- Job: cover the rear lamp's window from inside a robot's rear bumper and spread the light of two LED boards, one behind each corner.
- The bumper is 4 mm thick and upright here. Outside, it has a radius of 560 mm to 178 mm along the skin from the middle, then 175 mm.
- Window, in heights above the floor: 130 to 144 mm in the middle. Between 108 and 132 mm to each side its foot drops to 102. It ends 244 mm out, where its top has fallen by 11 mm. It is cut straight forward through the bumper, not square to the skin.
- Charging contacts pass through the bumper within 42 mm of the middle, up to 113 mm high.
- A fixing block is bonded inside the bumper on each side, 60 to 100 mm along the skin from the middle and 106 to 122 mm high.
- The LED boards come no nearer than 17 mm to the outer skin.
- Wiped daily with disinfectant; 300 a year.

One lens behind the whole window avoids joints in the light. It is 3 mm opal acrylic, which scatters the light so that single LEDs don't show.

The bumper curves only one way here, so the lens is cut flat and bent hot over a form to the bumper's inside, with 0.1 mm for the glue. No mould is needed.

Alcohol in a disinfectant can craze acrylic that is under stress. So the lens is annealed at 80 °C after bending, before it is bonded. Whether it then stands the daily wiping is still to be tried, on a bent sample with the disinfectant in use.

It overlaps the window by at least 6 mm above and 6 below, as a border for bonding. At the ends it runs 13 mm past the window, measured on the outer skin. That makes it 54 mm high and about 545 long, measured on the outer skin.

The ends need those 13 mm because the window is cut straight forward, through a wall that slants by about 45 degrees there. So inside, where the glue is, a border of 8.7 mm is left. With 8 mm on the outer skin it would be only 3.8.

At full height it would run across the upper charging contact and the two fixing blocks. So its foot is cut away up to 125 mm above the floor, for 102 mm to each side of the middle. That clears the contacts by 12 mm, and the blocks by 3 mm above and just under 2 beside, and still leaves 5 mm of border under the narrow band.

The part in FreeCAD (millimetres):

```python
"""Rear lens."""

import math
import FreeCAD as App
import Part
from FreeCAD import Vector

WALL, BOND = 4, 0.1  # covers, and the glue line between them
GREY_Y = 298
BULGE_PLAN = (-506, 560, 175, GREY_Y - 2.6)
LENS_T = 3
TAIL_Z, TAIL_Y = (144, 130, 102), (108, 132, 244)  # rear lamp: top, foot of the band, foot of the ends; where it widens, is wide, ends


def corner_of(plan):
    """Centre x of a plan's corner arcs, and the angle in radians at which they leave the crown."""
    apex, crown, corner, half = plan
    turn = math.asin((half - corner) / (crown - corner))
    return apex - (-1 if apex < 0 else 1) * (crown - (crown - corner) * math.cos(turn)), turn


def knees(plan):
    """How far along the skin the corner begins and ends."""
    turn = corner_of(plan)[1]
    return plan[1] * turn, plan[1] * turn + plan[2] * (math.pi / 2 - turn)


def run_to(plan, y):
    """How far along the skin its corner reaches that y."""
    return knees(plan)[0] + plan[2] * (math.asin((y - plan[3] + plan[2]) / plan[2]) - corner_of(plan)[1])


def along(plan, s, inset=0.0):
    """The point s along the skin from the middle toward +y, and the outward normal there."""
    apex, crown, corner, half = plan
    way, side, (cx, turn), (s1, s2) = -1 if apex < 0 else 1, math.copysign(1, s), corner_of(plan), knees(plan)
    if abs(s) <= s1:
        angle, x, y, radius = abs(s) / crown, apex - way * crown, 0, crown
    else:
        angle, x, y, radius = min(turn + (abs(s) - s1) / corner, math.pi / 2), cx - way * max(abs(s) - s2, 0), half - corner, corner
    normal = (way * math.cos(angle), side * math.sin(angle))
    return (x + (radius - inset) * normal[0], side * y + (radius - inset) * normal[1]), normal


SIDES = (-1, 1)
GLUED = WALL + BOND


def strip(plan, inset, thick, s0, s1, z0, z1):
    """A curved wall that follows a plan from s0 to s1, with square ends."""
    stops = [s0, *sorted(side * k for k in knees(plan) for side in SIDES if s0 < side * k < s1), s1]
    edges = []
    for depth, across, run in ((inset, inset + thick, stops), (inset + thick, inset, stops[::-1])):
        for a, b in zip(run, run[1:]):
            points = [Vector(*along(plan, s, depth)[0], z0) for s in (a, (a + b) / 2, b)]
            if abs(a + b) / 2 > knees(plan)[1]:
                edges.append(Part.LineSegment(points[0], points[2]).toShape())
            else:
                edges.append(Part.Arc(*points).toShape())
        corners = [Vector(*along(plan, run[-1], d)[0], z0) for d in (depth, across)]
        edges.append(Part.LineSegment(*corners).toShape())
    return Part.Face(Part.Wire(edges)).extrude(Vector(0, 0, z1 - z0))


end = run_to(BULGE_PLAN, TAIL_Y[2]) + 13  # the window's cut slants through the wall, so 8.7 of this are left inside
lens = strip(BULGE_PLAN, GLUED, LENS_T, -end, end, TAIL_Z[2] - 6, TAIL_Z[0] + 6)
lens = lens.cut(strip(BULGE_PLAN, 0, 15, 6 - TAIL_Y[0], TAIL_Y[0] - 6, 0, TAIL_Z[1] - 5))

result = lens
Part.show(result)
```
